- Outer side and deck, in one, of the port ballast tank of a small submersible. The tank is open to the sea below.
- Datum: boat's centreline, underside of the skids, fore end of the tank.
- Foot at 890 mm, deck at 1,430 mm, length 1,340 mm; nothing beyond 780 mm from the centreline.
- End bulkheads fit inside it; an inner wall meets the deck from below at 347 mm.
- The tower, 650 mm across, passes the deck on the centreline, 415 mm aft.
- Cables need a channel along the centreline, 100 mm to each side.
- Two M16 vent necks pass the deck: 192 mm out and 26 aft; 472 out and 1,300 aft.
- Loads: 1 kN under a foot; 5.4 kPa of air under the deck.
- Salt water. 2 a year.

Since the tank is open below, a person's foot is the worst load, not the depth. Between the inner wall and the shoulder the deck spans 272 mm. With about as much width at work, 4 mm sheet bears 1,000 × 272 / 4 / (270 × 4² / 6) = 94 MPa, half of what 5052-H32 yields at. Aft of the tower the deck also overhangs the inner wall by 237 mm; foam glued under it stiffens it there. This alloy also stands salt water and welds well.

One sheet makes side and deck, so no seam lies along the shoulder. It is cut flat and bent once, to a 112 mm outside radius. The side leans in by 2 degrees, from 750 mm at the foot.

The deck ends 110 mm from the centreline, which leaves the channel. A round cut of 331 mm radius clears the tower by 6 mm and stops 16 mm short of the inner wall, so that wall still has deck to be welded to. The vent holes are 16.5 mm.

The part in build123d (millimetres):

```python
"""Port tank skin."""

import math
from collections import namedtuple
from build123d import *

DOWN = (0, 0, -1)
AFT = (0, 1, 0)
TOWER_Y = 865
TOWER_R = 325
TANK_Y, TANK_END, TANK_T, TANK_HALF, TANK_FOOT, DECK_Z, SHOULDER_R, LEAN = 450, 1790, 4, 750, 890, 1430, 112, 2
CHANNEL_HALF = 110
VENT_X = 192
VENT_Y = 476
AFT_VENT_AT = (472, 1750)  # with a vent at each end, a tank floods at any trim
Drilling = namedtuple("Drilling", "at along d depth tap thread ream", defaults=(0, 0, 0))


def sin(degrees):
    return math.sin(math.radians(degrees))


def tan(degrees):
    return math.tan(math.radians(degrees))


def drilled(d, mouths, through, along=DOWN, reamed=False):
    """Plain holes through a wall of that thickness."""
    return [Drilling(at, along, round(d - 0.3 * reamed, 1), through + 0.3 * d + 1.5, ream=d * reamed) for at in mouths]


def drill(holes):
    """Takes the holes, with their drill points, out of the part that is being built."""
    tools = []
    for h in holes:
        r, wide = h.d / 2, (h.tap or h.ream or h.d) / 2
        shoulder = h.depth - 0.3 * h.d
        side = [(wide, h.thread), (r, h.thread), (r, shoulder)] if h.tap else [(wide, shoulder)]
        section = Face(Wire.make_polygon([(x, 0, z) for x, z in [(0, -3), (wide, -3), *side, (0, h.depth)]]))
        tools.append(Plane(h.at, z_dir=h.along) * Solid.revolve(section, 360, Axis.Z))
    if tools:
        add(tools, mode=Mode.SUBTRACT)


def path(points, closed=False):
    """Lines and arcs through points (x, y), or (x, y, radius) where a corner is rounded."""
    spots, turns = [Vector(p[0], p[1]) for p in points], []
    for k, (p, here) in enumerate(zip(points, spots)):
        if len(p) < 3:
            turns.append((here, None, here))
            continue
        back, ahead = (spots[k - 1] - here).normalized(), (spots[(k + 1) % len(spots)] - here).normalized()
        half = back.get_angle(ahead) / 2
        turns.append((here + back * (p[2] / tan(half)), here + (back + ahead).normalized() * (p[2] / sin(half) - p[2]), here + ahead * (p[2] / tan(half))))
    edges = []
    for k, (start, middle, end) in enumerate(turns):
        if middle is not None:
            edges.append(Edge.make_three_point_arc(start, middle, end))
        following = turns[(k + 1) % len(turns)][0]
        if (closed or k + 1 < len(turns)) and (following - end).length > 1e-4:
            edges.append(Edge.make_line(end, following))
    return edges


def beside(points, distance):
    """The same path, moved to its left."""
    spots = [Vector(p[0], p[1]) for p in points]
    lefts = [Vector(0, 0, 1).cross(b - a).normalized() for a, b in zip(spots, spots[1:])]
    moved = []
    for p, here, before, after in zip(points, spots, [lefts[0], *lefts], [*lefts, lefts[-1]]):
        there = here + (before + after) * (distance / (1 + before.dot(after)))
        moved.append((there.X, there.Y, *(r - distance * math.copysign(1, before.cross(after).Z) for r in p[2:])))
    return moved


def outline(*points):
    with BuildSketch() as sketch:
        add(Face(Wire(path(points, closed=True))))
    return sketch.sketch


def band(points, thickness):
    """The section of a sheet that lies to the left of a path."""
    return outline(*points, *beside(points, thickness)[::-1])


def folded(profile, thickness, width, holes=()):
    """Sheet bent to a profile (x, z), from y = 0 to its width."""
    section = Plane.XZ * band(profile, thickness)
    with BuildPart() as part:
        extrude(section, width, dir=AFT)
        drill(holes)
    return part.part


def rod(a, b, d):
    return Solid.make_cylinder(d / 2, (Vector(b) - Vector(a)).length, Plane(a, z_dir=Vector(b) - Vector(a)))


def unit(*solids, less=(), holes=()):
    """The outside of a part, from plain solids."""
    with BuildPart() as part:
        for solid in solids:
            add(solid)
        for solid in less:
            add(solid, mode=Mode.SUBTRACT)
        drill(holes)
    return part.part


def tank_side(z):
    return TANK_HALF - (z - TANK_FOOT) * tan(LEAN)


TANK_PROFILE = [(TANK_HALF, TANK_FOOT), (tank_side(DECK_Z), DECK_Z, SHOULDER_R), (CHANNEL_HALF, DECK_Z)]
VENT_HOLE = drilled(16.5, [(x, y - TANK_Y, DECK_Z) for x, y in ((VENT_X, VENT_Y), AFT_VENT_AT)], TANK_T)

result = unit(folded(TANK_PROFILE, TANK_T, TANK_END - TANK_Y, VENT_HOLE), less=[rod((0, TOWER_Y - TANK_Y, DECK_Z - 20), (0, TOWER_Y - TANK_Y, DECK_Z + 20), 2 * TOWER_R + 12)])
```
